An idler wheel turns on two shielded 4 x 9 x 4 ball bearings, and an M4 screw runs through both as the axle. Tightening its nut must clamp the two inner rings firmly without loading the balls. We need the piece that goes between them.

The facing sides of the inner rings are to be 24.3 mm apart. Those rings are 5.6 mm across, and the outer rings, which turn, begin at 7.6 mm. The wheel's hub turns round the piece and narrows to 7.2 mm. Count on 1,000 N of clamp force from a hand-tightened nut. Use is indoors and dry; 6,000 a year.

This is a plain sleeve in compression, turned from brass bar because that cuts fast and leaves clean, square ends.

Its length is the 24.3 mm between the rings. The 4.2 mm bore slides over the M4 screw. The outside is 6 mm, which leaves 0.6 mm all round inside the turning hub. A 0.2 mm chamfer brings each end face down to 5.6 mm, the inner ring's own diameter, so the tube presses on that ring alone.

The end face is the smallest section: 5.6 outside and 4.2 inside give 10.8 mm², and 1,000 N on it is 93 MPa, which the brass bears.

The part in build123d (millimetres):

```python
"""Bearing tube."""

from build123d import *

IDLER_X = (47, 82)
IDLER_SEAT = (0.5, 4.5)
BEARING = (4, 9, 4)
BEARING_FLANGE = (10.3, 1)
BEARING_FLOAT = 0.3
BEARING_X = (IDLER_X[0] + IDLER_SEAT[0] - BEARING_FLANGE[1] - BEARING_FLOAT, IDLER_X[1] - IDLER_SEAT[1] + BEARING_FLANGE[1])
SPACER_D, SPACER_BORE, SPACER_CHAMFER = 6, 4.2, 0.2
TUBE_L = BEARING_X[1] - BEARING_X[0] - 2 * BEARING[2]


def outline(points, plane=Plane.XY):
    return plane * Face(Wire.make_polygon(points))


def turned(profile, mode=Mode.ADD):
    """Revolves (radius, z) corners about z; a third number rounds its corner."""
    section = outline([corner[:2] for corner in profile], Plane.XZ)
    for r, z, rounding in [corner for corner in profile if len(corner) == 3]:
        section = section.fillet_2d(rounding, section.vertices().sort_by_distance((r, 0, z))[:1])
    revolve(section, Axis.Z, mode=mode)


length = TUBE_L

r, bore, c = SPACER_D / 2, SPACER_BORE / 2, SPACER_CHAMFER
with BuildPart() as tube:
    turned([(bore, 0), (r - c, 0), (r, c), (r, length - c), (r - c, length), (bore, length)])

result = tube.part
```
